In a nail machine a ram strikes the end of a gripped wire and spreads it into the nail's head. The piece that touches the wire is to be designed. Datum: the floor of its socket in the ram's holder.

- Socket: 14 mm in diameter, 26 mm deep. An M6 set screw enters from the side, 20 mm from the floor.
- Reach: at the end of the stroke the socket's mouth is 25 mm from the dies, and the head is to be 1 mm thick.
- Nail: 2.8 mm wire of up to 900 N/mm²; the head is about 6.6 mm across and bears a shallow chequer.
- Force: about 46 kN a blow; design for 90 kN.
- Pace: 763 blows a minute, 4,000 hours a year.
- Service: it wears, and the setter must be able to change it on the machine.
- New machines take 120 a year.

This is a wearing tool under pure compression, so it is kept a plain pin that one set screw holds. It is turned from D2, then hardened and ground.

The length follows from the reach: 26 mm in the socket and 24 mm outside leave 1 mm for the head. The shank is ground to 13.98 mm and stands on the socket's floor, so the blow doesn't pass through the screw.

Outside, the last 6 mm taper to a 10 mm face, which still extends 1.7 mm beyond the head all round. At 90 kN the face section sees 90,000 / 78.5 = 1,150 N/mm², and the full shank 590. Right under a 6.6 mm head an ordinary blow presses with 46,000 / 34 = 1,350 N/mm². Soft steel would dent; hardened D2 withstands it.

Five grooves each way, 0.6 mm wide, 0.3 mm deep and 1.6 mm apart, print the chequer. They are sunk by EDM, which works in hardened steel.

CAD program (CadQuery, mm):

```python
"""Punch."""

import cadquery as cq

SLIP = 0.02  # the shank's clearance in its socket, on the diameter
PUNCH_D = 14
PUNCH_L = 50
CHEQUER_PITCH = 1.6

r = (PUNCH_D - SLIP) / 2
punch = (
    cq.Workplane("XZ")
    .polyline([(0, 0), (r - 0.5, 0), (r, 0.5), (r, PUNCH_L - 6), (5, PUNCH_L), (0, PUNCH_L)])
    .close()
    .revolve(360, (0, 0), (0, 1))
)

# the chequer on the nail's head
grooves = (
    cq.Workplane("XY", origin=(0, 0, PUNCH_L))
    .rarray(1, CHEQUER_PITCH, 1, 5)
    .rect(2 * r, 0.6)
    .extrude(-0.3)
)
punch = punch.cut(grooves).cut(grooves.rotate((0, 0, 0), (0, 0, 1), 90))

result = punch
```
